Between the cam and each moving contact of a rotary isolator we need a sliding piece that pushes the contact open. It must also break a light weld.

Distances run outward from the shaft axis. At OFF the cam's edge, 3.5 mm thick at mid-height, stands at 11 mm. Toward ON it falls back 4.5 mm. The contact bridge is upright 1.5 mm strip. Its inner face is at 19.9 mm at OFF and moves in 3.5 mm to close. Its middle is 6.2 mm high, between two notches 4.5 mm wide, and a 0.7 mm pip on its outer face, with a 2.8 mm hollow behind it, centres a 4.2 mm spring. The spring pushes inward with up to 7.2 N and is dropped in from above, last.

The chamber is 11 mm high. Its guide slot, at least 4.4 mm wide, has walls near 12 mm and from 24 to 32 mm, where it ends.

Where contacts part, the cam lifts 5.5 mm per radian, so a 2.5 N m hand can push with 2,500 / 5.5 = 455 N. Arcs burn alongside. Make 150,000 a year.

The piece must slide freely for years beside an arc, so it is moulded in flame-retardant, glass-filled PBT. PBT takes up little moisture, and the 4 mm body keeps its play in the 4.4 mm slot.

It is a bar 10.6 mm high with a full 2 mm radius at the cam end. The other end is a fork, open by 6.4 mm, that holds the bridge's 6.2 mm middle. The bridge sits against the fork's base, not on the prongs. The base bears on about 18.6 mm² around the pip's hollow, so 455 N gives 24 MPa.

The lower prong runs out to 31 mm. With the cam fully back it can move in 4.5 mm and still has 2.5 mm in the outer guide. At OFF it stops 1 mm short of the slot's end.

The upper prong is only 2.2 mm long, strip plus pip. The spring has to be squeezed past the pip anyway, so it drops in from above without meeting the prong.

The part in OpenSCAD (millimetres):

```openscad
// Follower.

$fn = 96;

PLAY = 0.2;
BLOCK_Y = 68;
RIB = 2;
FLOOR = 2;
CHAMBER_H = 13;
INSIDE = BLOCK_Y / 2 - RIB;
STRIP = 1.5;
GAP = 3.5;
CAM_R = 11;
ROOM_H = CHAMBER_H - FLOOR;
RIVET_H = 1.2;
LEG_Y = 12.5;
BRIDGE_Y = LEG_Y + STRIP + 2 * RIVET_H + GAP;
WAIST = 6.2;
PIP_H = 0.7;
FOLLOWER_T = 4;
FOLLOWER_END = INSIDE - 1;
EPS = 0.01;

module profile() {
    translate([0, CAM_R + FOLLOWER_T / 2]) {
        circle(r = FOLLOWER_T / 2);
        translate([-FOLLOWER_T / 2, 0])
            square([FOLLOWER_T, FOLLOWER_END - CAM_R - FOLLOWER_T / 2]);
    }
}

module follower() {
    difference() {
        linear_extrude(height = ROOM_H - 2 * PLAY, center = true)
            profile();
        translate([-FOLLOWER_T / 2 - EPS, BRIDGE_Y, -(WAIST + PLAY) / 2])
            cube([FOLLOWER_T + 2 * EPS, INSIDE, WAIST + PLAY]);
        translate([-FOLLOWER_T / 2 - EPS, BRIDGE_Y + STRIP + PIP_H, 0])
            cube([FOLLOWER_T + 2 * EPS, INSIDE, ROOM_H]);
    }
}

follower();
```
